Design the moving jaw of a nutcracker figure, with the handle that works it. All sizes run from the axis of its 6 mm wooden pin.

It works in a slot 20 mm wide. The slot's floor is 20.5 mm below the pin at 33.5 mm ahead, and falls 12 degrees toward the rear. The body's back face is a groove 11 mm behind the pin, from 30 to 84 mm below it; the legs' backs lie 6 mm further forward, below that. The head's flat underside is 18 mm above the pin and reaches 32 mm ahead and 18 mm behind.

Hazelnuts of 16 mm must enter and stay in. The bite is 220 N, about 28 mm ahead of the pin, for no more than 65 N at the thumb. Let go, the mouth shuts itself; squeezed empty, the jaw must not touch the head. Stay within 40 mm behind the pin. Moisture varies from 8 to 12%. Make 20,000 a year.

One piece of ash, routed from 19 mm board, leaves 1 mm of side play, and swelling takes only 0.23 mm of it. The pin's hole is 6.4 mm.

The handle is 120 mm long. With the thumb at 110 mm, 220 × 28 / 110 = 56 N. It bends at 5.3 MPa near the throat, so the grain runs along it. The jaw is loaded across the grain, at an estimated 2.4 MPa to be tested, against about 6.5 for ash. A shell needing some 600 N would split it.

The jaw reaches 37 mm forward and drops 30 degrees before its chin meets the floor, which opens 18.1 mm. A cup about 5 mm deep holds the nut. The heel is bevelled 31 degrees, or it would strike the head on opening.

The handle meets the groove while the jaw is still 0.5 mm below the head. The centre of mass lies about 6 mm behind the pin, so the lever falls shut. The tip is bevelled for a fingertip.

The part in FreeCAD (millimetres):

```python
"""Jaw lever."""

from math import radians, sin, tan

import FreeCAD as App
import Part
from FreeCAD import Vector

TORSO_L = 102
GROOVE_Y = 18
PIVOT_Y, PIVOT_Z = 7, 84
PIN_D = 6
PIN_PLAY = 0.4
LEVER_T, JAW_L, JAW_H, CHIN_SLOPE = 19, 37, 20.5, 21
LIP_W, LIP_H, LIP_R = 6, 8, 12
LIP_GAP = 0.5  # the handle lands in its groove first, so a squeeze on the empty mouth spares jaw and neck
LIP_LAND, CUP_L, CUP_DEPTH, CUP_SLOPE, CUP_R = 1, 27, 6.5, 38, 10  # a cup behind the lip keeps a hazelnut of up to 18 under the head
HANDLE_L = 120
CREST_Y, BACK_SLOPE, CREST_R = 4.5, 31, 15  # the bevelled back swings clear of the head
BACK_Y, BACK_R, THROAT_R = 30, 10, 8
TIP_T, TIP_BEVEL_W, TIP_BEVEL_L, TIP_R = 9, 4, 20, 2  # bevelled for a fingertip
JAW_TOP = TORSO_L - PIVOT_Z - LIP_GAP
CHIN_DROP = JAW_H - JAW_TOP


def rounded(corners):
    """A flat outline from corners (x, y, radius)."""
    points = [Vector(x, y, 0) for x, y, _ in corners]
    count = len(points)
    arcs, starts, ends = [], [], []
    for i, point in enumerate(points):
        radius = corners[i][2]
        if not radius:
            arcs.append(None)
            starts.append(point)
            ends.append(point)
            continue
        back = (points[i - 1] - point).normalize()
        ahead = (points[(i + 1) % count] - point).normalize()
        half = back.getAngle(ahead) / 2
        setback = radius / tan(half)
        start, end = point + back * setback, point + ahead * setback
        middle = point + (back + ahead).normalize() * (radius / sin(half) - radius)
        arcs.append(Part.Arc(start, middle, end).toShape())
        starts.append(start)
        ends.append(end)

    edges = []
    for i in range(count):
        if arcs[i]:
            edges.append(arcs[i])
        edges.append(Part.LineSegment(ends[i], starts[(i + 1) % count]).toShape())
    return Part.Face(Part.Wire(edges))


def lever_profile():
    inner, cup = GROOVE_Y - PIVOT_Y, LIP_W + LIP_LAND - JAW_L
    return rounded([
        (-JAW_L, -CHIN_DROP, 0),
        (inner, -CHIN_DROP - (inner + JAW_L) * tan(radians(CHIN_SLOPE)), THROAT_R),
        (inner, TIP_BEVEL_L - HANDLE_L, BACK_R),
        (inner + TIP_BEVEL_W, -HANDLE_L, TIP_R),
        (inner + TIP_T, -HANDLE_L, TIP_R),
        (BACK_Y, JAW_TOP - (BACK_Y - CREST_Y) * tan(radians(BACK_SLOPE)), BACK_R),
        (CREST_Y, JAW_TOP, CREST_R),
        (cup + CUP_L, JAW_TOP, CUP_R),
        (cup + CUP_DEPTH / tan(radians(CUP_SLOPE)), JAW_TOP - CUP_DEPTH, CUP_R),
        (cup, JAW_TOP, 0),
        (LIP_W - JAW_L, JAW_TOP, 0),
        (-JAW_L, JAW_TOP - LIP_H, LIP_R),
    ])


lever = lever_profile().extrude(Vector(0, 0, LEVER_T))
lever.translate(Vector(0, 0, -LEVER_T / 2))
pin_hole = Part.makeCylinder((PIN_D + PIN_PLAY) / 2, LEVER_T + 2, Vector(0, 0, -LEVER_T / 2 - 1))
lever = lever.cut(pin_hole)

result = lever
Part.show(result)
```
